The left arm of a palm-size toy robot turns at the shoulder and ends in a block-like fist. Datum: the shoulder axis and the arm's inner face, in mm, arm hanging.

At the axis a round boss, 8 across, wraps the root to 3.3 above the inner face. Its slot is 4.8 wide with a round end, and a stub 1.85 square passes right through the arm. The boss has a groove 2.2 wide that reaches 2.6 above the axis, for a gate's stub. A shoulder cover surrounds all this; the arm leaves it through a window 5 wide and 4.2 high.

A cover plate, 7.8 × 7.6, closes the fist from the inner side. Its centre is 18.4 below and 11.7 in front of the axis, turned 62° forward, and its spigot is 5.2 × 5.0 × 0.8. Boss, shoulder cover and cover plate are ABS and are cemented to the arm.

The hand carries a 5 g toy; the safety pull is 67 N sideways. Annual need: 200,000.

One rigid moulding, bent 62° at the elbow 12.2 mm from the axis, puts the fist where its cover needs it. A hinge there would be one more joint to work loose.

I choose polycarbonate with 40% glass fibre, since it bears the safety pull and can still be solvent-cemented to its ABS neighbours. The fibres are abrasive, so the mould's cavity is of hardened steel. Everything rises from the flat inner face, so the mould parts there and needs no slides. Only a low elbow cap, 0.4 mm high, stands out on the other side.

The upper arm is 4.8 × 4 mm, which just fills the slot and passes the window. The fist is 5.6 mm thick and would sink if solid, so it is hollowed from the inner side to 1.2 mm walls, and the cover hides that. A 2 mm square eye takes the stub. The root is cut flat 2.1 mm above the axis, so a 0.5 mm gate stub stays inside the groove.

The 67 N pull sets the material, as slot and window leave no room for a thicker arm. Where the arm leaves the boss, it bends with 67 × 14.4 / 12.1 = 80 MPa, and as the fist stands 11.7 mm forward, it also twists with 67 × 11.7 / 16.8 = 47 MPa. Together that is √(80² + 3 × 47²) = 114 MPa. ABS yields near 45, so it would be overloaded 2.5 times. The glass-filled polycarbonate bears about 145 MPa, 1.27 times the load's stress, and the pull is met.

The part in CadQuery (millimetres):

```python
"""Left arm, of polycarbonate with 40% glass fibre, laid flat: X runs down from the shoulder axis, Y to the back, and Z outward from the inner face."""

import math
import cadquery as cq

WALL = 1.2
DRAFT = 1  # degrees
LEAN = math.tan(math.radians(DRAFT))
STUB_W = 2
ARM_T = 4
ARM_W = 4.8
ARM_EDGE = 0.7
UPPER_ARM, ELBOW_D, ELBOW_T, ELBOW_BEND = 12.2, 6.4, 5.1, 62
ELBOW_CAP_D, ELBOW_CAP_H = 6, 0.4  # on its inner side
ARM_GATE = 2.1
WRIST = 9.3
HAND_L = 7.8
HAND_H = 7.6
HAND_T = 5.6
HAND_CORNER = 1.3
THUMB_L, THUMB_H, THUMB_T = 4.2, 1, 3
SHOULDER = cq.Location((0, 0, 0))
ELBOW = cq.Location((UPPER_ARM, 0, 0), (0, 0, 1), -ELBOW_BEND)
HAND = ELBOW * cq.Location((WRIST + HAND_L / 2, 0, 0))


def rounded_rect(length, width, radius, center=(0, 0)):
    return cq.Sketch().push([center]).rect(length, width).reset().vertices().fillet(radius).reset()


def arm_block(place, outline, high, edge):
    return (
        cq.Workplane(cq.Plane(place))
        .placeSketch(outline)
        .extrude(high, taper=DRAFT)
        .faces(">Z")
        .edges()
        .fillet(edge)
    )


def make_left_arm():
    upper = cq.Sketch().push([(UPPER_ARM / 2, 0)]).slot(UPPER_ARM, ARM_W).reset()
    elbow = cq.Sketch().circle(ELBOW_D / 2)
    fore = rounded_rect(WRIST + 1, ARM_W, ARM_EDGE + 0.2, ((WRIST + 1) / 2, 0))
    hand = rounded_rect(HAND_L, HAND_H, HAND_CORNER + 0.2)
    thumb = rounded_rect(THUMB_L, 2 * THUMB_H, 0.5, ((THUMB_L - HAND_L) / 2 + 0.8, -HAND_H / 2))
    elbow_cap = cq.Solid.makeCone(
        ELBOW_CAP_D / 2 - ELBOW_CAP_H / 2,
        ELBOW_CAP_D / 2,
        ELBOW_CAP_H,
        pnt=cq.Vector(UPPER_ARM, 0, -ELBOW_CAP_H),
    )
    # the hand is hollow under its cover
    hollow = (
        cq.Workplane(cq.Plane(HAND))
        .placeSketch(rounded_rect(HAND_L - 2 * WALL, HAND_H - 2 * WALL, 0.5))
        .extrude(HAND_T - WALL, taper=DRAFT)
    )
    stub = cq.Workplane("XY").rect(STUB_W, STUB_W).extrude(ARM_T)
    gate = (
        cq.Workplane(cq.Plane(origin=(-ARM_GATE, 0, 0), xDir=(0, 1, 0), normal=(1, 0, -LEAN)))
        .rect(20, 20)
        .extrude(-5)
    )
    return (
        arm_block(SHOULDER, upper, ARM_T, ARM_EDGE)
        .union(arm_block(ELBOW, elbow, ELBOW_T, ARM_EDGE))
        .union(arm_block(ELBOW, fore, ARM_T, ARM_EDGE))
        .union(cq.Workplane(obj=elbow_cap))
        .union(arm_block(HAND, hand, HAND_T, HAND_CORNER))
        .union(arm_block(HAND, thumb, THUMB_T, 0.3))
        .cut(hollow)
        .cut(stub)
        .cut(gate)
    )


result = make_left_arm()
```
